- Central beam that carries two robot arms on a lift carriage.
- Datum: mid-plane, x across, y rearward; z = 0 is the top of the arms' lower brackets.
- Carriage: flat face at y -100; M4 threads at x ±18, z 29 and -6; x ±30, z 5.
- Each arm: a lower bracket, 15 mm thick, under z 0 and an upper one on z 40. The lower ones need the space beyond x ±56 behind y -158, and all of it beyond x ±102.
- Four M4 bolts join them at x ±67, y -150 and -109; ±112, -108; ±168, -143. Dowels, 6 mm: ±62, -120; ±167, -131.
- A drive unit stands in each side, 65 x 40 mm, output at ±135.5, -137.
- Leads enter from behind at x -87 and cross to both sides.
- Moment at the carriage, at worst: 91 N m down, 67 N m up.
- 2 a year.

Both brackets of an arm must stay parallel, so one solid piece should set their faces and dowels. I mill it from 6061-T6 plate, 352 mm wide and 64 mm deep. The middle runs down to z -15, which makes it 55 mm high at the carriage. The underside steps up to z 0 where the lower brackets go.

With 91 N m downward the web pivots on its bottom edge, and each top screw takes 91,000 x 44 / 4,834 = 830 N, easy for an M4. The wall behind is 6 mm. Holes of 6 mm in the front wall let a key through to the screws.

The rest is pocketed: an open bay each side for the drive unit, with 3 mm walls and bosses at bolts and dowels, and two pockets in the middle. Dowel holes are reamed right through, so both brackets share one line. A 13 mm slot passes the leads through the ribs, and a gate in the back wall lets them in.

CAD program (CadQuery, mm):

```python
"""Yoke web. z = 0 is where the two lower legs bear on it."""

import cadquery as cq

CLEAR = {2: 2.4, 2.5: 2.9, 3: 3.4, 4: 4.5, 5: 5.5}  # ISO 273 clearance holes
DOWEL = (6, 12)
DOWEL_PRESS = 0.02
LEAD_IN = 0.3
PLATE_T = 6
MAST_Y = -77
BLOCK_W = 34
CARRIAGE_FRONT = MAST_Y - BLOCK_W / 2 - PLATE_T
YOKE_Z = 850
WEB_FRONT, WEB_END, WEB_H, WEB_STEP_X, WEB_SKIRT = -164, 176, 40, 102, 6
YOKE_INNER_X = 52
YOKE_KNEE_X = 129
YOKE_PLATE_T = 15
YOKE_BOLTS = [(67, -150), (67, -109), (112, -108), (168, -143)]
YOKE_DOWELS = [(62, -120), (167, -131)]
WEB_GATE = (76, 98)
WEB_SCREWS = [(s * x, z) for s in (-1, 1) for x, z in ((18, 879), (18, 844), (30, 855))]
WEB_POCKET_XS, WEB_WALLS, WEB_MIDDLE = (3, 50), (4, 6), -133
PLATE_WALL = 2
BOSS_R = 5.5


def brick(x0, x1, y0, y1, z0, z1):
    return cq.Workplane("XY", origin=(x0, y0, z0)).box(x1 - x0, y1 - y0, z1 - z0, centered=False)


def both_sides(half):
    """The outline whose half at +x is given from bottom to top."""
    return half + [(-x, y) for x, y in half[::-1]]


def hollow(outline, spots, r):
    """The pocket inside a wall, with corners of radius r; it leaves a boss at each of `spots`."""
    wall = outline.val()
    gaps = [wall.distance(cq.Vertex.makeVertex(x, y, 0)) for x, y in spots]
    # where the centre of a cutter of radius r may go
    centres = outline.offset2D(-(PLATE_WALL + r)).extrude(-1)
    for (x, y), gap in zip(spots, gaps):
        radius = max(min(gap - 2, BOSS_R), 4.5)
        centres = centres.cut(cq.Workplane("XY").moveTo(x, y).circle(radius + r).extrude(-1))
    return centres.faces(">Z").wires().toPending().offset2D(r).extrude(WEB_H, combine=False)


back, low, skirt = CARRIAGE_FRONT, -YOKE_PLATE_T, WEB_FRONT + WEB_SKIRT
side = [(WEB_END, WEB_FRONT), (WEB_END, back - 19), (YOKE_KNEE_X, back)]
bay = (
    cq.Workplane("XY")
    .moveTo(YOKE_INNER_X, WEB_FRONT + 1)
    .lineTo(WEB_END - 1 - 14, WEB_FRONT + 1)
    .tangentArcPoint((WEB_END - 1, WEB_FRONT + 1 + 14), relative=False)
    .lineTo(WEB_END - 1, back - 20)
    .lineTo(YOKE_KNEE_X, back - 1)
    .lineTo(YOKE_INNER_X, back - 1)
    .close()
)
wing = hollow(bay, YOKE_BOLTS + YOKE_DOWELS, 7.5)

# room for the lower leg
leg = (
    cq.Workplane("XY", origin=(0, 0, low))
    .polyline([
        (YOKE_INNER_X + 3.7, 0),
        (YOKE_INNER_X + 3.7, skirt),
        (WEB_STEP_X - 0.3, skirt),
        (WEB_STEP_X - 0.3, -200),
        (200, -200),
        (200, 0),
    ])
    .close()
    .extrude(-low)
)
leg = leg.edges("|Z").edges("<<X[-2]").edges(">Y").fillet(6)
leg = leg.edges("|Z").edges("<X").edges("<Y").fillet(5.5)

pocket = brick(*WEB_POCKET_XS, WEB_FRONT + WEB_WALLS[0], back - WEB_WALLS[1], low, WEB_H).edges("|Z").fillet(7.5)
bolts = cq.Workplane("XY").pushPoints(YOKE_BOLTS).circle(CLEAR[4] / 2).extrude(WEB_H)

# Reamed right through, so that the dowels of both legs stand in line; a lead-in at each end.
dowel_r = (DOWEL[0] - DOWEL_PRESS) / 2
dowel = (
    cq.Workplane("XZ")
    .polyline([
        (0, 0),
        (dowel_r + LEAD_IN, 0),
        (dowel_r, LEAD_IN),
        (dowel_r, WEB_H - LEAD_IN),
        (dowel_r + LEAD_IN, WEB_H),
        (0, WEB_H),
    ])
    .close()
    .revolve(360, (0, 0), (0, 1))
)
dowels = [dowel.translate((x, y, 0)) for x, y in YOKE_DOWELS]

web = cq.Workplane("XY", origin=(0, 0, low)).polyline(both_sides(side)).close().extrude(WEB_H - low)
web = web.edges("|Z").edges(">>Y[-2]").fillet(5)
web = web.edges("|Z").edges(">Y").fillet(12)
web = web.edges("|Z").edges("<Y").fillet(15)

for tool in [leg, wing, pocket, bolts, *dowels]:
    web = web.cut(tool).cut(tool.mirror("YZ"))

# cable way through the ribs
web = web.cut(cq.Workplane("XY", origin=(0, WEB_MIDDLE, low)).slot2D(2 * 62 + 13, 13).extrude(12 - low))
# the leads' way in
web = web.cut(brick(-WEB_GATE[1], -WEB_GATE[0], back - 20, back, 4, WEB_H))

spots = [(x, z - YOKE_Z) for x, z in WEB_SCREWS]
web = web.cut(cq.Workplane("XZ", origin=(0, back, 0)).pushPoints(spots).circle(CLEAR[4] / 2).extrude(20))
web = web.cut(cq.Workplane("XZ", origin=(0, WEB_FRONT, 0)).pushPoints(spots).circle(6 / 2).extrude(-20))

result = web
```
